The rear of a robot's elbow housing is open for wiring. Design what closes it.

Datum: the forearm's axis where it meets the housing's flat rear face. The opening is a circle of 51.5 mm radius centred 7 mm above the axis, joined to a lobe 108 mm wide that reaches 67 mm below it. M4 threads, 10 mm deep in 14 mm bosses at the opening's edge, lie at (±51, 3) and (±32, −63.5). A foam seal holds the piece 1 mm off the face.

Behind the face it must clear a motor 40 mm square, centred 39 mm below the axis and reaching 22 mm back, a bracket up to 29 mm aside and 42 mm above the axis that reaches 26 mm back, its cable clip, 13 mm across and centred 21 mm aside and 40 mm above the axis, that reaches 25 mm back, the clip's M5 screw, which ends 36 mm aside and 28 mm above the axis, 18 mm back, an earth screw 32 mm to the other side and 40 mm above the axis that stands 4 mm off the face, and a cable loop near the axis that reaches 68 mm back. When the forearm is swung right up, this is the part that comes closest to the upper arm, and in a crash it may touch. Keep the far end small. 300 a year, in a dusty workshop with splashes.

It has to be deep, closed and able to take a blow, so I make it a metal shell: A356, sand cast round one core, then faced, drilled and painted. The wall grows from 4 mm at the seat to about 5 mm, and the far end is 6 mm thick.

The outside follows the opening, a round crown over a wider lobe. It tapers from about 117 mm wide at the seat to 92 mm at the end, which keeps the far end away from the upper arm and lets the pattern leave the sand. The end stands 80 mm behind the housing's face and its inside about 74 mm, so the cable loop has some 6 mm of air. The cable clip has least: 1 mm from its rubber to the crown. A shifted core can use that up, so the wall there is measured on the first castings.

Screws through the full depth would be very long. Instead, four flutes run down the outside to feet near the seat. Each foot is spot-faced to 7 mm, so an M4 × 16 screw gets 8 mm of thread after the seal's 1 mm. With its draft, a flute narrows from almost 13 mm at the far end to just under 10 mm at the foot, enough for a 7 mm head and its key.

The part in CadQuery (millimetres):

```python
"""Elbow cap. x runs along the forearm's axis toward the wrist, and z up; the housing's rear face lies at x = -52."""

import cadquery as cq

DRAFT = 1.2
STOCK = 2.5  # machining allowance on castings
CLEAR = {3: 3.4, 4: 4.5, 5: 5.5, 6: 6.6, 8: 9, 12: 13.5}
FOAM_GAP = 1
HOUSING_REAR = -52
CAP_END, CAP_WALL, CAP_FLUTE_R, CAP_GRIP = -132, 4, 6.5, 7
CAP_SCREWS, CAP_FLUTE_ANGLES = [(-51, 3), (51, 3), (-32, -63.5), (32, -63.5)], (180, 0, -90, -90)  # each at the foot of a flute
CAP_ROWS = [(HOUSING_REAR + STOCK, 7, 56.5, 59, -72, 26), (CAP_END, 8, 40, 46, -54, 24)]  # x, crown's centre and radius, lobe's half width, bottom and corner

CAP_RIM = HOUSING_REAR - FOAM_GAP
CAP_SEAT = CAP_RIM - CAP_GRIP
SPOT_D, SPOT_DEPTH = 8, 2


def front(x):
    """A workplane that looks along +x; its sketch is drawn in y and z."""
    return cq.Workplane("YZ", origin=(x, 0, 0))


def cap_section(row, wall):
    """The crown and the lobe of the rear cap at one of its rows."""
    _, centre, radius, half, bottom, corner = row
    crown = cq.Sketch().push([(0, centre)]).circle(radius - wall)
    y, top, low = half - wall, 14 - wall, bottom + wall
    lobe = (
        cq.Sketch()
        .push([(0, (top + low) / 2)])
        .rect(2 * y, top - low)
        .reset()
        .vertices(">Y")
        .fillet(14 - wall)
        .reset()
        .vertices("<Y")
        .fillet(corner - wall)
        .reset()
    )
    return crown, lobe


def elbow_cap_body(wall):
    """The cap's outside, or with a wall its inside."""
    x0, x1 = CAP_ROWS[0][0], CAP_ROWS[1][0] + 1.5 * wall
    crown, lobe = [
        front(x0)
        .placeSketch(near, far.moved(cq.Location((0, 0, x1 - x0))))
        .loft(ruled=True)
        .faces("<X")
        .edges()
        .fillet(1.5 if wall else 4)
        for near, far in zip(*[cap_section(row, wall) for row in CAP_ROWS])
    ]
    body = crown.union(lobe)

    r, length = CAP_FLUTE_R + wall, HOUSING_REAR - CAP_END
    foot = -CAP_GRIP - 2 * STOCK if wall else SPOT_DEPTH
    flute = (
        cq.Sketch()
        .push([((30 - r) / 2, 0)])
        .rect(30 + r, 2 * r)
        .reset()
        .vertices()
        .fillet(r - 0.3)
        .reset()
    )
    for (y, z), angle in zip(CAP_SCREWS, CAP_FLUTE_ANGLES):
        placed = flute.moved(cq.Location((y, z, 0), (0, 0, 1), angle))
        body = body.cut(front(CAP_SEAT - length).placeSketch(placed).extrude(length - foot, taper=DRAFT))
    return body


holes = front(CAP_SEAT).pushPoints(CAP_SCREWS).circle(CLEAR[4] / 2).extrude(CAP_GRIP)
spots = front(CAP_SEAT).pushPoints(CAP_SCREWS).circle(SPOT_D / 2).extrude(-SPOT_DEPTH)

result = (
    elbow_cap_body(0)
    .cut(elbow_cap_body(CAP_WALL))
    .cut(front(CAP_RIM).circle(100).extrude(5))
    .cut(holes)
    .cut(spots)
)
```
